Fifteen cables of 6 to 18 mm, some of them mains, run over a workshop floor from a control cabinet and need cover against feet, dust and sparks. This run continues another closed steel duct, 230 mm wide and 130 mm high outside, at a right angle on the floor; from the crossing of the two centre lines as datum, the cables come down the floor 2,100 mm or more away and need 450 mm to turn into the open mouth. A separate steel lug, 100 x 50 x 8 mm, is welded to the side away from that duct, 1,400 mm from the datum; it takes the floor anchor and the earth lead. A person may step on the run with 1 kN, and ten runs are needed a year.

The run has to meet its neighbour at a corner, so I keep the same 230 x 130 mm section and saw one end at 45°. The two mitred ends then weld into a closed corner with the full width open inside, and the cables turn there without a fitting. The other end is square.

The centre line is 1,610 mm long, which leaves 490 mm of floor for the cables to swing into the mouth. The long side measures 1,725 mm and the short one 1,495.

I use closed steel trunking with a 2 mm wall. It can be welded and earthed, and sparks don't harm it. Under a shoe, with 250 mm of length sharing 1 kN, the top sees 1,000 x 226 / 8 / 167 mm³ = 170 MPa, which S235 bears. The cables fill only about a twentieth of the section, so more can follow. Sawing, deburring and paint are the only work on the steel. A bare mouth is a 2 mm steel edge, which can cut into the cables where they turn in, mains among them. So after painting, and before they are laid, I line it with a push-on edge strip for 2 mm sheet all the way round, about 720 mm of it. The corners are too tight for the strip to bend round, so it goes on in four lengths, mitred where they meet. The bottom wall lies on the floor and leaves no room for the strip's outer leg, so along that edge the leg is cut off and the strip is glued on.

The part in OpenSCAD (millimetres):

```openscad
// Cabinet duct.

$fn = 96;

DUCT = [230, 130];
DUCT_WALL = 2;

// its square end is the cables' mouth: deburred, and lined with edge strip after painting
w = DUCT[0];
h = DUCT[1];
length = 1610;
mitres = [-45, 0];
lead = [for (m = mitres) tan(m) * w];

module rectangle_rounded(x, y, r) {
    offset(r = r)
        square([x - 2 * r, y - 2 * r], center = true);
}

module run() {
    translate([-w, 0, 0])
        rotate([90, 0, 90])
            linear_extrude(height = length + 2 * w)
                difference() {
                    rectangle_rounded(w, h, 2 * DUCT_WALL);
                    rectangle_rounded(w - 2 * DUCT_WALL, h - 2 * DUCT_WALL, DUCT_WALL);
                }
}

intersection() {
    run();
    linear_extrude(height = 2 * h, center = true)
        polygon([
            [-lead[0], -w],
            [length - lead[1], -w],
            [length + lead[1], w],
            [lead[0], w]
        ]);
}
```
